This tray is the base of a desktop tape drive box. Sizes in mm: x from the middle, y from the front, z from the table.

- Drive: M3 from below at x −89.35/50.35, y 58.4/137.6, seated at z 11.5. Its 150 wide panel, centred on x −19.5, passes the front.
- Supply: M3 from below, x 73/89, y 90/240.
- Rear face y 331.1, at (x,z): C14 (71,31), body 28x31, screws ±20; SAS (−76,22), (−76,40), 18x11.5, ±14; RJ45 (−32,22), 16x14, ±13; 40 mm fan (22,31), holes 32 apart.
- Front face y 19: bezel screws (−100.9,36/49), (99,36/49), (63,49); switch (81,19.5), screws ±10.
- Cover: inside x ±105.6, z 57.1; M3 clinch nuts, 4.2 mm shanks, (±97.5,45/305) below, (±99,46) behind.
- Earthing: 14 wide fingers on the sides, 1.2 from the cover; gasket on the rear top edge; M4 stud (62,285).
- Key access, 5 mm: (−33.5,62).
- Deburring drums take 150 mm.
- 20,000 a year.

The tray must carry everything and be the box's earth, so it is galvanised steel, 1.21 mm thick, stamped and bent. The zinc conducts, and no paint has to be masked.

Four embossed seats, 4.79 mm high, lift the drive to z 11.5 without spacers. The side walls stop at z 23: that is enough for the 14 mm fingers, and leaves the wiring open to hands. The rear wall runs to full height and turns forward in a 15 mm flange for the gasket.

At the front, two tabs carry bezel and switch. They stand 152 mm apart, so the 150 mm panel passes between them.

The grille has 37 holes of 4.5 mm, 588 mm² in all. The middle seven lie behind the fan's 18 mm hub, so the air gets 477 mm² at most. Small round holes keep fingers out and the sheet stiff.

The tray is too long for the drums, so its outline and the outer edges of grille and key hole are brushed by hand to a 0.25 mm chamfer.

The model, in FreeCAD:

```python
"""Chassis."""

import FreeCAD as App
import Part
from FreeCAD import Vector

SIDES = (-1, 1)
SHEET = 0.91
THICK = 1.21


def pair(x, y, dx=0, dy=0):
    return [(x + s * dx, y + s * dy) for s in SIDES]


WIDTH, DEPTH, BOTTOM, TOP = 213, 332, 4, 58
SEAM = 19
MIDDLE = (BOTTOM + TOP) / 2
RECESS_TOP = 54
POWER = (81, 19.5)
DRIVE_AT = (-19.5, 6, 11.5)
EDGE_BREAK = 0.25  # brushed onto the cut edges of cover and chassis after stamping
FLOOR, REAR = 5.5, DEPTH - SHEET  # outer faces of the chassis
FINGER_GAP = 1.2
RIM_X, RIM_Z = WIDTH / 2 - SHEET - FINGER_GAP, TOP - SHEET - FINGER_GAP
SIDE_TOP = 23
TIE_SCREWS = pair(0, 46, dx=99)
COVER_SCREWS = [(s * 97.5, y) for s in SIDES for y in (45, 305)]
BEZEL_SCREWS = [(x, z) for x in (-100.9, 99) for z in (36, 49)] + [(63, 49)]
SWITCH_SCREWS = pair(*POWER, dx=10)
SUPPLY_AT = (81, 165)
SUPPLY_SCREWS = [(SUPPLY_AT[0] + a * 8, SUPPLY_AT[1] + b * 75) for a in SIDES for b in SIDES]
EARTH = (62, 285)
FAN = (22, MIDDLE)
FAN_HOLES = 32
FAN_SCREWS = [(FAN[0] + a * FAN_HOLES / 2, FAN[1] + b * FAN_HOLES / 2) for a in SIDES for b in SIDES]
INLET, SAS, JACK = (71, MIDDLE), [(-76, 22), (-76, 40)], (-32, 22)
INLET_NOSE, SAS_NOSE, JACK_NOSE = (28, 31, 20), (18, 11.5, 14), (16, 14, 13)  # width, height, screw from the middle
SOCKETS = [(INLET, INLET_NOSE), (JACK, JACK_NOSE), *[(at, SAS_NOSE) for at in SAS]]
SOCKET_SCREWS = [p for at, nose in SOCKETS for p in pair(*at, dx=nose[2])]
FACE_W = 150
FACE_D = 5
BAY_HOLES = [(s * 139.7 / 2, FACE_D + 47.4 + y) for s in SIDES for y in (0, 79.2)]
SUPPLY_REEL = (-14, 56)


def block(x, y, z):
    """A box between two values on each axis."""
    return Part.makeBox(*(abs(b - a) for a, b in (x, y, z)), Vector(min(x), min(y), min(z)))


def rounded(limits, bends, radius):
    """A block with some edges rounded; (-1, 0, 1) is the edge along y at low x and high z."""
    solid = block(*limits)
    middles = [Vector(*((a + b + s * (b - a)) / 2 for s, (a, b) in zip(bend, limits))) for bend in bends]
    edges = [e for e in solid.Edges if any(e.CenterOfMass.distanceToPoint(m) < 1e-4 for m in middles)]
    return solid.makeFillet(radius, edges)


def fold(outside, inside, bends):
    """Bent sheet: what is left between two blocks, both rounded at the selected edges."""
    return rounded(outside, bends, 2 * THICK).cut(rounded(inside, bends, THICK))


def rounds(points, d, z0, z1):
    """Round pins from z0 to z1."""
    return Part.makeCompound([Part.makeCylinder(d / 2, z1 - z0, Vector(x, y, z0)) for x, y in points])


def pins_y(points, d, y0, y1):
    """The same along y, at points (x, z)."""
    along = Vector(0, 1, 0)
    return Part.makeCompound([Part.makeCylinder(d / 2, y1 - y0, Vector(x, y0, z), along) for x, z in points])


def cones(points, direction, d, h):
    """45 degree cones standing on a plane: d across at the height h, wider toward the plane."""
    return Part.makeCompound([Part.makeCone(d / 2 + h, d / 2, h, Vector(*p), direction) for p in points])


def break_edges(sheet, t):
    """Chamfers the outline of a folded sheet on both sides: the edges that only one broad face has."""
    broad = [f for f in sheet.Faces if f.Area > t * f.OuterWire.Length / 2]
    edges = [e for f in broad for e in f.Edges]
    outline = [e for e in edges if sum(e.isSame(other) for other in edges) == 1]
    return sheet.makeChamfer(EDGE_BREAK, outline)


CHASSIS_BAY = [(DRIVE_AT[0] + x, DRIVE_AT[1] + y) for x, y in BAY_HOLES]
SEAT_D, SEAT_H = 8, DRIVE_AT[2] - FLOOR - THICK
GRILLE = [(FAN[0] + 5.8 * (i + j / 2), FAN[1] + 5.05 * j) for i in range(-3, 4) for j in range(-3, 4) if abs(i + j) <= 3]
GRILLE_D, KEY_HOLE_D, KEY_HOLE = 4.5, 5, (DRIVE_AT[0] + SUPPLY_REEL[0], DRIVE_AT[1] + SUPPLY_REEL[1])

inner = RIM_X - 3
floor = (FLOOR, FLOOR + THICK)
up, forward = Vector(0, 0, 1), Vector(0, -1, 0)

# Floor and side walls
length = (SEAM + 12, REAR - 16)
chassis = fold(
    ((-RIM_X, RIM_X), length, (FLOOR, SIDE_TOP)),
    ((-RIM_X + THICK, RIM_X - THICK), length, (FLOOR + THICK, SIDE_TOP)),
    [(-1, 0, -1), (1, 0, -1)],
)
chassis = chassis.fuse(block((-inner, inner), (REAR - 16, REAR - 12), floor))

# Rear wall with its top flange
across = (-RIM_X + 0.4, RIM_X - 0.4)
rear = fold(
    (across, (REAR - 15, REAR), (FLOOR, RIM_Z)),
    (across, (REAR - 15, REAR - THICK), (FLOOR + THICK, RIM_Z - THICK)),
    [(0, 1, -1), (0, 1, 1)],
).cut(block(across, (REAR - 15, REAR - 12), floor))
chassis = chassis.fuse(rear)

# Two front tabs carry the bezel and the switch; the drive passes between them
left, right = DRIVE_AT[0] - FACE_W / 2 - 0.5, DRIVE_AT[0] + FACE_W / 2 + 1.5
for s, limits in zip(SIDES, ((-RIM_X + 0.3, left), (right, RIM_X - 0.3))):
    tab = fold(
        (limits, (SEAM, SEAM + 12), (FLOOR, RECESS_TOP)),
        (limits, (SEAM + THICK, SEAM + 12), (FLOOR + THICK, RECESS_TOP)),
        [(0, -1, -1)],
    ).cut(block((s * inner, s * WIDTH), (SEAM + 8, SEAM + 12), (0, TOP)))
    chassis = chassis.fuse(tab)
chassis = chassis.fuse(block((left + 1.5, right - 1.5), (SEAM + 0.2, SEAM + 5), floor))
chassis = chassis.fuse(block((-inner, inner), (SEAM + 5, SEAM + 12), floor))

chassis = break_edges(chassis.removeSplitter(), THICK)
chassis = chassis.cut(cones([(x, REAR, z) for x, z in GRILLE], forward, GRILLE_D, EDGE_BREAK))
chassis = chassis.cut(cones([(*KEY_HOLE, FLOOR)], up, KEY_HOLE_D, EDGE_BREAK))

# Embossed seats of the drive
chassis = chassis.fuse(cones([(x, y, FLOOR + THICK) for x, y in CHASSIS_BAY], up, SEAT_D, SEAT_H))
chassis = chassis.cut(cones([(x, y, FLOOR) for x, y in CHASSIS_BAY], up, SEAT_D, SEAT_H))

chassis = (
    chassis.cut(rounds(CHASSIS_BAY + SUPPLY_SCREWS, 3.4, 0, DRIVE_AT[2]))
    .cut(rounds(COVER_SCREWS, 4.2, 0, MIDDLE))
    .cut(rounds([EARTH], 4, 0, MIDDLE))
    .cut(rounds([KEY_HOLE], KEY_HOLE_D, 0, MIDDLE))  # for the key that rewinds the tape by hand
    .cut(pins_y(TIE_SCREWS, 4.2, REAR - THICK, REAR))
)
for points, d in ((BEZEL_SCREWS, 2.6), (SWITCH_SCREWS, 3.4), ([POWER], 8)):
    chassis = chassis.cut(pins_y(points, d, SEAM, SEAM + THICK))

# sockets, and the seat and grille of a 40 mm fan
corners = [(a, 0, b) for a in SIDES for b in SIDES]
for (x, z), (w, h, _) in SOCKETS:
    w, h = w + 0.4, h + 0.4
    opening = rounded(
        ((x - w / 2, x + w / 2), (REAR - THICK, REAR), (z - h / 2, z + h / 2)),
        corners,
        0.6,
    )
    chassis = chassis.cut(opening)
chassis = chassis.cut(pins_y(SOCKET_SCREWS + FAN_SCREWS, 3.4, REAR - THICK, REAR))
chassis = chassis.cut(pins_y(GRILLE, GRILLE_D, REAR - THICK, REAR))

result = chassis
Part.show(result)
```
